- Job: one of two equal jaws of a one-hand sheet metal seamer. The opposite jaw is the same piece, turned half round about X.
- Datum: middle of the front edge, on the gripping face. X runs rearward, Y away from the opposite jaw, Z across.
- Sheet: bite at least 70 mm wide and 1 in deep; depth readable in 1/4 in steps on both sides.
- Pivot: 7.9 mm bolt shoulder along Z at X 48, Y 0. Both jaws together fill 11.8 mm, centred on Z 0.
- Drive: 4.4 mm pin at X 101.5, Y -13, inside a channel 7.4 mm wide.
- Keep clear of a spring coil, 16.3 mm outside, round X 73.5, Y 0.
- Loads: 2.2 kN on the middle of the face, now and then on one half of it; 1.33 kN at the drive pin.
- The jaws themselves stop the opening at 12° between them.
- Outdoors, dropped. 60,000 a year.

The load acts 32 mm ahead of the pivot, so the neck needs depth more than width. I forge plate, rib, hub and tail in one from 42CrMo4 and harden it. The rib rises to almost 19 mm over the hub.

The plate is 81 x 32 mm, 3 mm thick in front and 5 mm behind. The necks stand back 0.7 mm so that only the ground faces touch. Each hub is milled to half of the 11.8 mm. The lap's front wall runs aslant with a 3 mm fillet, and the tension side of the neck enters the hub in a 7 mm curve. Twist from a load on one half of the plate remains the hardest case.

A milled heel behind the hub meets the other jaw at 12°. The tang is 7 mm wide, which leaves 0.4 mm of play in the channel. The depth marks are open vees on the back, 6.35 mm apart, which the die can strike; they also notch the side edges. Forged sides have 5.5° of draft or more.

CAD program (CadQuery, mm):

```python
"""Jaw."""

import cadquery as cq
from math import cos, radians, sin, tan

BOLT_X, PIVOT_X = 48, 73.5  # from the jaws' front edge
PIN_X = 28  # drive pin, from the middle of the spring coil at PIVOT_X
PIN_Y = 13
BOLT_HOLE = 8
PIN_HOLE = 4.5
JAW_OPEN = 12
JAW_W, JAW_D = 81, 32
JAW_FRONT_T, JAW_REAR_T, NECK_RELIEF = 3, 5, 0.7  # the necks stand back, so that only the plates touch
THROAT_R, THROAT_ANGLE = 7, 30  # the side of the neck that is in tension runs into the hub in one wide curve
FRONT_R, REAR_R, NECK_R, EDGE_R = 3, 2, 2.5, 0.8
MARKS, MARK_PITCH, MARK_FIRST, MARK_GROWTH = 4, 6.35, 5.5, 3.6
MARK_W, MARK_ROOT, MARK_DEPTH = 2.6, 0.5, 0.9
NECK_X, NECK_W, HUB_W, HUB_R, TANG_W, TANG_R = 36, 11.6, 11.8, 8.5, 7, 4.7
HUB, EYE = (BOLT_X, 0), (PIVOT_X + PIN_X, -PIN_Y)
RIB_FLAT, RIB_FLANK, TAIL_FLAT, TAIL_FLANK, RIDGE_R, BLEND_R = 4.6, 30, 3.6, 36, 1.5, 2
RIB_FRONT, RIB_H, RIB_R, PEAK_R = (-1, 4.8), 19, 150, 10
RIB_SLOPES = 7, 25, -38  # of its ridge: in front, over the neck and behind the peak
TAIL_FROM, TAIL_END, TAIL_TIP, TAIL_IN, TAIL_OUT = 59.5, 83, 90, 9.5, 21.5
TAIL_ANGLE, TIP_ANGLE, CROTCH_R, BEVEL_X, BEVEL_ANGLE = 54, 45, 4, 56, 52
LAP_AT, LAP_ANGLE, LAP_FILLET = 12.5, 145, 3  # the lap's front wall crosses the neck aslant, so that it thins gradually
HEEL, HEEL_ANGLE, STOP_Y, STOP_RELIEF = 11, 24, 6, 15  # the milled back of each hub stops against the other tail
SHOULDER, SHOULDER_ANGLE = (72, -7), -40  # where the tang begins
DRAFT, HEEL_DRAFT, STOCK, PARTING_Y = 5.5, 15, 1, 1.5  # of the forging
PARTING = [(-30, PARTING_Y, NECK_W), (NECK_X, PARTING_Y, NECK_W), (41, PARTING_Y, 15), (51, PARTING_Y, 15),  # x, y, width as forged
           (65, -PIN_Y, 14), (84, -PIN_Y, 14), (92, -PIN_Y, 9.5), (135, -PIN_Y, 9.5)]
BEYOND = 25  # far enough for a cut to leave the metal


def polar(r, angle, about=(0, 0)):
    return about[0] + r * cos(radians(angle)), about[1] + r * sin(radians(angle))


def outline(corners, plane="XY", origin=(0, 0, 0)):
    """A closed wire through corners (x, y, radius)."""
    points, bends = [cq.Vector(x, y) for x, y, _ in corners], []
    for before, point, after, (_, _, r) in zip(points[-1:] + points, points, points[1:] + points, corners):
        u, v = (before - point).normalized(), (after - point).normalized()
        half = u.getAngle(v) / 2
        leg = r / tan(half)
        middle = point + (u + v).normalized() * (r / sin(half) - r)
        bends.append((point + u * leg, middle, point + v * leg, r))
    last = bends[-1][2]
    wire = cq.Workplane(plane, origin=origin).moveTo(last.x, last.y)
    for start, middle, end, r in bends:
        wire = wire.lineTo(start.x, start.y)
        if r:
            wire = wire.threePointArc((middle.x, middle.y), (end.x, end.y))
    return wire.close()


def nearest(x, y, z=0):
    return cq.selectors.NearestToPointSelector((x, y, z))


def both_sides(half):
    return [(x, -y, r) for x, y, r in half] + half[::-1]


def on_flat(angle, y):
    """The point at height y on a flat that faces along angle, as far from the jaw bolt as the heel."""
    return BOLT_X + (HEEL - y * sin(radians(angle))) / cos(radians(angle)), y


def lap_edge():
    """The lap's walls: in front the one across the neck, behind the flat that the other heel meets."""
    neck, corner = polar(LAP_AT, LAP_ANGLE, HUB), on_flat(JAW_OPEN - HEEL_ANGLE, -STOP_Y)
    return [polar(BEYOND, LAP_ANGLE - 90, neck), polar(LAP_AT, LAP_ANGLE + 90, neck),
            on_flat(JAW_OPEN - HEEL_ANGLE, -BEYOND), corner, polar(HEEL, STOP_RELIEF, corner)]


def ridge(flat, flank, depth):
    """The section of rib and tail: a flat on x = 0, and flanks that spread toward -x."""
    return both_sides([(-depth, flat / 2 + depth * tan(radians(flank)), 0), (0, flat / 2, RIDGE_R)])


def along_rib(*above):
    """The rib's ridge, swept from the front edge up over the hub; with corners above it, the air on it."""
    front, neck, rear = RIB_SLOPES
    rise = polar(RIB_R, front + 90, RIB_FRONT)  # centres of the two arcs, and where each ends
    rise_end = polar(RIB_R, neck - 90, rise)
    peak = polar(PEAK_R, neck - 90, rise_end)
    peak_end = polar(PEAK_R, rear + 90, peak)
    path = (
        cq.Workplane()
        .moveTo(*RIB_FRONT)
        .threePointArc(polar(RIB_R, (front + neck) / 2 - 90, rise), rise_end)
        .threePointArc(polar(PEAK_R, (neck + rear) / 2 + 90, peak), peak_end)
        .lineTo(*polar(RIB_H, rear, peak_end))
    )
    section = cq.Plane((*RIB_FRONT, 0), (*polar(1, front + 90), 0), (*polar(1, front), 0))
    return outline([*ridge(RIB_FLAT, RIB_FLANK, PEAK_R - 0.3), *above], section).sweep(path, transition="transformed")


def jaw_plate():
    """The plate and its rib as forged, lying with the gripping face on z = 0."""
    half, root, slope = JAW_W / 2, NECK_W / 2, (JAW_REAR_T - JAW_FRONT_T) / JAW_D
    places = [MARK_PITCH * (k + 1) for k in range(MARKS)]
    notches = [corner for x in places for corner in
               ((x - MARK_W / 2, half, REAR_R), (x, half - MARK_DEPTH, MARK_ROOT), (x + MARK_W / 2, half, REAR_R))]
    top = cq.Plane((0, 0, JAW_FRONT_T), (1, 0, slope), (-slope, 0, 1))

    marks = cq.Workplane()
    for k, x in enumerate(places):
        length, wide = 2 * (MARK_FIRST + k * MARK_GROWTH) - MARK_W, 2 * MARK_W - MARK_ROOT
        marks = marks.union(
            cq.Workplane(top)
            .workplane(offset=-MARK_DEPTH).moveTo(x, half).rect(MARK_ROOT, length + MARK_ROOT)
            .workplane(offset=2 * MARK_DEPTH).moveTo(x, half).rect(wide, length + wide)
            .loft(ruled=True)
        )
    marks = marks.mirror("XZ", union=True)

    back = (
        cq.Workplane(top)
        .workplane(offset=-2 * JAW_REAR_T)
        .moveTo(-0.2, 0)
        .rect(NECK_X + 0.4, JAW_W + 1, centered=(False, True))
        .extrude(2 * JAW_REAR_T)
        .union(along_rib().rotate((0, 0, 0), (1, 0, 0), 90))
    )
    back = (
        back.faces(cq.selectors.DirectionSelector(top.zDir))
        .edges()
        .filter(lambda e: abs(e.Center().y) < NECK_W)  # along the rib
        .fillet(BLEND_R)
    )

    profile = both_sides([(0, half, FRONT_R), *notches, (JAW_D, half, REAR_R), (JAW_D, root, NECK_R), (BOLT_X, root, 0)])
    room = cq.Workplane(origin=(-BEYOND, 0, -STOCK)).box(BEYOND + NECK_X, 2 * JAW_W, BEYOND, centered=(False, True, False))
    # the relief begins at the rear edge
    ramp = [(JAW_D + y / tan(radians(THROAT_ANGLE)), y, r) for y, r in ((-2 * STOCK, 0), (NECK_RELIEF, REAR_R))]
    relief = outline([*ramp, (BOLT_X, NECK_RELIEF, 0), (BOLT_X, -2 * STOCK, 0)], "XZ", (0, JAW_W, 0)).extrude(2 * JAW_W)
    return (
        outline(profile, origin=(0, 0, PARTING_Y))
        .extrude(RIB_H - JAW_FRONT_T, taper=DRAFT)
        .mirror("XY", (0, 0, PARTING_Y), union=True)
        .intersect(room)
        .intersect(back)
        .edges(nearest(0, half / 2, JAW_FRONT_T))
        .fillet(EDGE_R)  # runs on all round the back
        .cut(relief)
        .cut(marks)
    )


def jaw_tail():
    """The ridge of the tail, sloped and bevelled in front and pointed behind."""
    x, z = polar(HUB_W, 180 - TIP_ANGLE, (TAIL_TIP, 0))
    bevel = [(BEVEL_X + (level - STOCK) / tan(radians(BEVEL_ANGLE)), level, 0) for level in (z, -z)]
    base, height = (0, -PIN_Y, 0), TAIL_OUT - PIN_Y + 1
    # two drafted blocks, which meet in a sharp corner at the foot of the bevel
    root = (
        outline([(BOLT_X, -z, 0), (TAIL_FROM, -z, 0), (TAIL_FROM, STOCK, 0), (BOLT_X, STOCK, 0)], "XZ", base)
        .extrude(height, taper=DRAFT)
    )
    section = cq.Plane((BOLT_X, -TAIL_OUT, 0), (0, -1, 0), (1, 0, 0))
    front = cq.Plane((TAIL_FROM, -TAIL_OUT, 0), normal=(*polar(1, 90 - TAIL_ANGLE), 0))
    return (
        outline([(x, -z, 0), (TAIL_TIP, 0, RIDGE_R), (x, z, 0), *bevel], "XZ", base)
        .extrude(height, taper=DRAFT)
        .union(root)
        .intersect(outline(ridge(TAIL_FLAT, TAIL_FLANK, TAIL_OUT), section).extrude(TAIL_TIP))
        .intersect(cq.Workplane(front).rect(2 * TAIL_TIP, 2 * TAIL_TIP).extrude(TAIL_TIP))
        .edges(nearest(TAIL_FROM, -TAIL_OUT) + nearest(TAIL_TIP, -TAIL_OUT))
        .fillet(EDGE_R)
    )


def jaw_lever():
    """Neck, hub, tail and tang as forged."""
    buried = -PIN_Y - 1
    slope = [(TAIL_FROM - (TAIL_OUT + y) / tan(radians(TAIL_ANGLE)), y, 0) for y in (NECK_RELIEF, buried)]
    tang = [(TAIL_END, buried, 0), (TAIL_END + 2, -PIN_Y - TANG_R, 0), (*polar(TANG_R, -90, EYE), 0),
            (*polar(TANG_R, 94, EYE), 0), (TAIL_END, -TAIL_IN, 2 * TANG_R)]
    pad = on_flat(HEEL_ANGLE, 0)  # above it the heel has stock to mill
    heel = [(*on_flat(HEEL_ANGLE, -TAIL_IN), CROTCH_R), (*pad, 0), (*polar(BEYOND, 90 + HEEL_DRAFT, pad), 0)]

    sections = [
        outline(both_sides([(y + up, width / 2 - abs(up) * tan(radians(DRAFT)), 0) for up in (-BEYOND, 0, BEYOND)]),
                "YZ", (x, 0, 0)).val()
        for x, y, width in PARTING
    ]
    drafted = cq.Workplane(obj=cq.Solid.makeLoft(sections, True))

    width = HUB_W + 4 * STOCK
    base = (0, 0, -width / 2)
    return (
        outline([(JAW_D, NECK_RELIEF, 0), *slope, *tang, *heel, (JAW_D, RIB_H, 0)], origin=base)
        .extrude(width)
        .union(cq.Workplane(origin=base).moveTo(*EYE).circle(TANG_R).extrude(width))
        .union(cq.Workplane(origin=base).moveTo(*HUB).circle(HUB_R).extrude(width))
        .edges("|Z")
        .sort(lambda e: (e.Center() - cq.Vector(*HUB)).Length)[:2]
        .fillet(THROAT_R)
        .cut(along_rib((BEYOND, HUB_W, 0), (BEYOND, -HUB_W, 0)))
        .union(jaw_tail())
        .intersect(drafted)
    )


def jaw_forging():
    return jaw_plate().rotate((0, 0, 0), (1, 0, 0), -90).union(jaw_lever())


lap = (
    cq.Workplane()
    .polyline(lap_edge())
    .close()
    .extrude(HUB_W)
    .edges(nearest(*polar(LAP_AT, LAP_ANGLE, HUB)))
    .fillet(LAP_FILLET)
)
gripping_face = cq.Workplane(origin=(0, -2 * STOCK, 0)).box(NECK_X, 2 * STOCK, 2 * JAW_W, centered=(False, False, True))
heel = (
    cq.Workplane(cq.Plane((*on_flat(HEEL_ANGLE, 0), 0), (*polar(1, HEEL_ANGLE), 0)))
    .box(HEEL, BEYOND, 2 * HUB_W, centered=(False, False, True))
)
jaw = jaw_forging().cut(gripping_face).cut(lap).cut(heel)

for side in (1, -1):  # cheeks and tang
    cheek = (
        cq.Workplane(origin=(NECK_X, 0, side * HUB_W / 2))
        .rect(3 * BEYOND, 2 * BEYOND, centered=(False, True))
        .extrude(side * TANG_R)
    )
    tang = (
        cq.Workplane(cq.Plane((*SHOULDER, side * TANG_W / 2), (*polar(1, SHOULDER_ANGLE), 0)))
        .rect(2 * BEYOND, BEYOND, centered=False)
        .extrude(side * TANG_R)
    )
    jaw = jaw.cut(cheek).cut(tang)

for centre, diameter in ((HUB, BOLT_HOLE), (EYE, PIN_HOLE)):
    jaw = jaw.cut(cq.Workplane(origin=(*centre, -HUB_W)).circle(diameter / 2).extrude(2 * HUB_W))

result = jaw
```
